- Two of these, end to end on an M6 stud, make a link whose length can be set.
- Datum: the pin's axis; x along the link. The pins are 68 mm apart.
- Pin: 17-4PH, 5.96 mm, with 10.15 mm between its head and its clip.
- It joins a tongue 4.8 mm thick. The larger tongue is 13 mm wide with a round end, and folds to 42° from the link.
- Stud: 30 mm long, centred, with a 3 mm thick locknut against each clevis. Some bare stud must remain between the nuts for adjustment.
- Load: 600 N in compression with the valve shut; 1,400 N if it jams with the link 20° short of straight.
- Ultra-high vacuum: no trapped air, only a film of vacuum grease. Baked at 150 °C.
- 800 a year.

The load is light: even 1,400 N on two 2.5 mm cheeks and a 6 mm pin is 47 MPa. Plain 304 carries that. Seizing is the greater risk: dry, 304 galls on the pin's 17-4PH from about 14 MPa, no later than on itself, and the shut valve alone puts 600 / (2 × 2.5 × 6) = 20 MPa on the holes. So the joint depends on its film of vacuum grease. Pin and holes must be greased at assembly, and a greased link must be baked and then cycled at 600 N before the first batch is made. I mill the clevis from bar.

It is 10 mm thick to suit the pin's grip, with a 5 mm gap for the tongue. A width of 11 mm leaves 2.5 mm of metal round the hole.

The fold sets the gap's depth. At 42° the wide tongue's edge reaches (6.5 + 5.5 cos 42°) / sin 42° = 15.8 mm along the link, so the gap is cut 18 mm deep.

Behind it, 10 mm of solid takes the M6 thread, of which the stud fills 9. The thread opens into the gap, so no air is trapped. At 28 mm long, two clevises and their nuts leave 6 mm of stud bare.

The part in CadQuery (millimetres):

```python
"""Clevis. One half of a link whose length is set on a stud."""

import cadquery as cq

M6 = 6
EYE_R = 5.5
FORK_T = 10
FORK_GAP = 5
FORK_DEPTH = 18
CLEVIS_L = 28
PIN_D = 6

clevis = (
    cq.Workplane("XY")
    .moveTo(0, -EYE_R)
    .lineTo(CLEVIS_L, -EYE_R)
    .lineTo(CLEVIS_L, EYE_R)
    .lineTo(0, EYE_R)
    .threePointArc((-EYE_R, 0), (0, -EYE_R))
    .close()
    .extrude(FORK_T / 2, both=True)
    .cut(cq.Workplane("XY").box(2 * FORK_DEPTH, 2 * EYE_R, FORK_GAP))
    .faces(">Z")
    .workplane(origin=(0, 0, 0))
    .hole(PIN_D)
    .faces(">X")
    .workplane(origin=(0, 0, 0))
    .hole(M6, CLEVIS_L - FORK_DEPTH)
)

result = clevis
```
